Three cross shafts in a lifting arm carry links or a piston rod's eye in the middle and a track roller at each end. One design serves all three. Distances are from the arm's mid-plane, the same on both sides.

- Everything on the shaft has a 25 mm bore: link bearings, spacers, carriage plates and rollers.
- The rollers lie between 78 and 103 mm. Outside each comes a bronze disc, 44 mm across and 8 mm thick, with a countersunk 9 mm hole in its centre.
- The whole stack, 206 mm long, must be clamped without play.
- Worst shaft: each roller pushes up with 5 kN at 90.5 mm, against link bearings at 22 mm. Two more bearings, at 56 mm, each add 3 kN horizontally.
- The load comes and goes with every carton.
- Parts must slide on from either end.
- Yearly need: 180.

Since parts go on from both ends, the shaft has no shoulders. It is one plain 25 mm diameter, ground centreless over its whole length, and the stack locates itself.

The bores fix the diameter, so the material has to supply the strength. At the inner bearings the upright bending moment is 5 kN × 68.5 mm = 343 N m, and the level one 3 kN × 34 mm = 102 N m. Together they make 358 N m, or about 235 MPa. That is too much for mild steel under repeated load, so I use 42CrMo4 from quenched and tempered bar.

The shaft is 204 mm long, 1 mm short of the stack at each end. A screw at either end then clamps the disc on the roller and not on the shaft. The M8 threads are 16 mm deep and lie far outside the highly bent middle. A 1 mm chamfer leads the bearings on.

The model, in CadQuery:

```python
"""Roller shaft."""

import math
import cadquery as cq

M8 = 8
G18, G14, G38 = 9.73, 13.16, 16.66  # ISO 228 pipe threads, by their major diameter
PITCH = {5: 0.8, 6: 1, 8: 1.25, 10: 1.5, 12: 1.75, 16: 2, 20: 1.5, 24: 2, 25: 1.5, 30: 1.5, 35: 1.5, 60: 2, G18: 0.907, G14: 1.337, G38: 1.337}
CORE = {5: 4.2, 6: 5, 8: 6.8, 10: 8.5, 12: 10.2, 16: 14, 20: 18.5, 24: 22, G14: 11.8, G38: 15.25}  # tap drills
PIN_TAP = 16
PIN = 25
ROLLER_W = 25
EDGE = 1
DRAW = 1
CARRIAGE_T = 12
CARRIAGE_GAP = 116
MAST_T = 8
MAST_Y = CARRIAGE_GAP / 2 + CARRIAGE_T
ROLLER_Y = MAST_Y + MAST_T
SHAFT_L = 2 * (ROLLER_Y + ROLLER_W)


def tapped(d, depth):
    """A blind thread down from the origin, drilled three pitches deeper, ending in the drill's point."""
    core = CORE[d] / 2
    drill = depth + math.ceil(3 * PITCH[d])
    point = core * math.tan(math.radians(31))
    return (
        cq.Workplane("XZ")
        .polyline([(0, 0), (d / 2, 0), (d / 2, -depth), (core, -depth), (core, -drill), (0, -drill - point)])
        .close()
        .revolve(360, (0, 0), (0, 1))
    )


half = SHAFT_L / 2 - DRAW
hole = tapped(M8, PIN_TAP).translate((0, 0, half))

result = (
    cq.Workplane("XY")
    .circle(PIN / 2)
    .extrude(half, both=True)
    .faces("<Z or >Z")
    .edges()
    .chamfer(EDGE)
    .cut(hole)
    .cut(hole.mirror("XY"))
)
```
